The end walls of a kit greenhouse show open profile ends and a gap wherever the roof changes slope. A cover should close each of these places: three on each end wall, 18,000 a year in all.

Datum: the fold point, in the end wall's outer face, with y pointing outward along the fold's bisector.
- The roof turns by 36° at all of them.
- Two frame members meet there. Their ends are 18 mm from the fold, and each reaches from 28 mm outside the fold's lines to 35 mm inside.
- A flashing between them ends flush with the face. It offers one screw port, 3.3 mm in bore, at y = 6 mm, for a countersunk 4.2 mm tapping screw.
- A casting lies 20 mm behind the face.
- The cover must not turn on its screw.
- Full sun, frost and rain; no load beyond wind and a knock.

Only one screw port is on offer, so the cover needs something else to keep it straight. I put a rib on its back, 2 mm thick and 7 mm high, that stands between the two members' ends with about 0.8 mm to spare at each. It stays 13 mm clear of the casting.

The outline follows the roof: flush with the outer faces at 28 mm, 34 mm along each slope and 40 mm inward. It therefore laps each member's end by 16 mm and hides its full depth. Being symmetrical, it fits either end wall.

It is injection moulded in ASA, which stands sunlight. The plate is 3 mm thick, enough for the screw's countersink. Edges and rib have 1° of draft, and the rib's root a radius of 0.8 mm. With no undercut, a plain two-part mould makes it.

The model, in CadQuery:

```python
"""Fold cap. Closes a fold at the gable; its rib stands between the rafters' ends."""

from math import cos, radians, sin
import cadquery as cq

STEEP, SHALLOW = 54, 18  # pitches of the two roof slopes, which are equally long
FOLD = STEEP - SHALLOW  # eave, knee and ridge all turn by this angle
BAR_D = 28
END = 18
SCREW_HOLE = 4.5
PORT_Y, CAP_T, ROOT_R = 6, 3, 0.8


def slope(s, v=0):
    """The point s down a slope from a fold and v outward of it; the fold's bisector is the y axis."""
    a = radians(FOLD / 2)
    return s * cos(a) + v * sin(a), v * cos(a) - s * sin(a)


def cap(outline, screws, rib):
    """A cover on z = 0 with countersunk holes, and a rib (x0, x1, y0, y1, height) behind it."""
    x0, x1, y0, y1, height = rib
    rib_body = (
        cq.Workplane("XY", origin=((x0 + x1) / 2, (y0 + y1) / 2, 0))
        .rect(x1 - x0, y1 - y0)
        .extrude(-height, taper=1)
    )
    root = cq.selectors.BoxSelector((x0 - 0.5, y0 - 0.5, -0.5), (x1 + 0.5, y1 + 0.5, 0.5))
    return (
        cq.Workplane("XY")
        .polyline(outline)
        .close()
        .extrude(CAP_T, taper=1)
        .union(rib_body)
        .edges(root)
        .fillet(ROOT_R)
        .faces(">Z")
        .workplane(origin=(0, 0, CAP_T))
        .pushPoints(screws)
        .cskHole(SCREW_HOLE, 2 * 4.1, 90)
    )


def fold_outline():
    right = [slope(34, -40), slope(34, BAR_D)]
    left = [(-x, y) for x, y in reversed(right)]
    return [(0, BAR_D / cos(radians(FOLD / 2)))] + left + right


reach = (END - ROOT_R - 16 * sin(radians(FOLD / 2))) / cos(radians(FOLD / 2))

result = cap(fold_outline(), [(0, PORT_Y)], (-reach, reach, -16, -14, 7))
```
